A robot's cable conduit ends in a screwed fitting that must turn freely as the arms swing. This part joins the fitting to a ball bearing. Heights are from the bearing's top face.
- Bearing: bore 45 mm, 7 mm wide, inner ring 49 mm across.
- Fitting: M40 x 1.5 male thread, 13 mm long, with a foot wider than 53 mm.
- Above the bearing lies fixed metal 4 mm thick with a 53 mm hole, which the fitting's foot must not rub. Below it is more fixed metal with the same hole, 16 mm thick at one swivel and 2 mm at the other.
- It turns up to 170° either way under about 1 kg of conduit and leads, and mustn't come out of the bearing when the conduit is pulled.
- A fitter must be able to hold it from below while he tightens the fitting.
- 1,000 a year, two to a robot.

Only 2.5 mm of wall is left between the M40 thread and the 45 mm bearing bore, so the sleeve is turned from C45 bar. It is 45.01 mm across and pressed into the inner ring.

A collar 48.5 mm across rests on the inner ring, whose outside is 49 mm, and touches nothing that stands still. It is 4.5 mm high, so the fitting's foot turns 0.5 mm above the fixed metal.

Under the bearing a groove of 43.8 mm takes a snap ring, which stops the sleeve from being pulled out upwards. The wall there is 1.9 mm. The sleeve goes on 4 mm below the bearing and has two notches in its end, 6 mm wide and 1.5 mm deep. A face spanner, put in through the 53 mm hole, holds it there while the fitting is screwed in.

CAD program (build123d, mm):

```python
"""Swivel sleeve. Takes a conduit fitting's thread, and turns with the inner ring of a bearing; z = 0 under its collar."""

from build123d import *

LEAD_IN = 0.5
GLAND_THREAD = (40, 1.5)
SWIVEL_BEARING, SWIVEL_HOLE, SWIVEL_COLLAR, SWIVEL_TAIL, SWIVEL_NOTCH = (45, 58, 7), 53, (48.5, 4.5), 4, (6, 1.5)  # 6809; a face spanner holds the sleeve by its notches
SNAP_RING = (43.8, 48.4, 1.5)  # groove, outside and thickness of an SW 45
CUT = Mode.SUBTRACT


def half_section(profile):
    """Half the section of a round piece, from (diameter, z) corners."""
    with BuildSketch(Plane.XZ) as section:
        with BuildLine():
            Polyline([(d / 2, z) for d, z in profile], close=True)
        make_face()
    return section.sketch


def sleeve_profile():
    d, end = SWIVEL_BEARING[0] + 0.01, -SWIVEL_BEARING[2] - SWIVEL_TAIL
    return [*broken(d, end, 0, LEAD_IN)[:2], (d, 0), (SWIVEL_COLLAR[0], 0), *broken(SWIVEL_COLLAR[0], 0, SWIVEL_COLLAR[1])[2:]]


def snap_groove():
    return -SWIVEL_BEARING[2] - SNAP_RING[2] - 0.1, -SWIVEL_BEARING[2]


def broken(d, z0, z1, edge=0.3):
    """The corners of a turned diameter with both edges broken."""
    return [(d - 2 * edge, z0), (d, z0 + edge), (d, z1 - edge), (d - 2 * edge, z1)]


def make_ring(bore, outside, z0, z1):
    """A plain ring from z0 to z1; it cuts the snap ring's groove."""
    with BuildPart() as part:
        revolve(half_section([(bore, z0), (outside, z0), (outside, z1), (bore, z1)]), Axis.Z)
    return part.part


outside = sleeve_profile()
bottom, top = outside[0][1], outside[-1][1]
with BuildPart() as sleeve:
    revolve(half_section([(GLAND_THREAD[0], bottom), *outside, (GLAND_THREAD[0], top)]), Axis.Z)
    add(make_ring(SNAP_RING[0], SNAP_RING[1], *snap_groove()), mode=CUT)
    with Locations((0, 0, bottom)):
        Box(SWIVEL_HOLE, SWIVEL_NOTCH[0], 2 * SWIVEL_NOTCH[1], mode=CUT)

result = sleeve.part
```
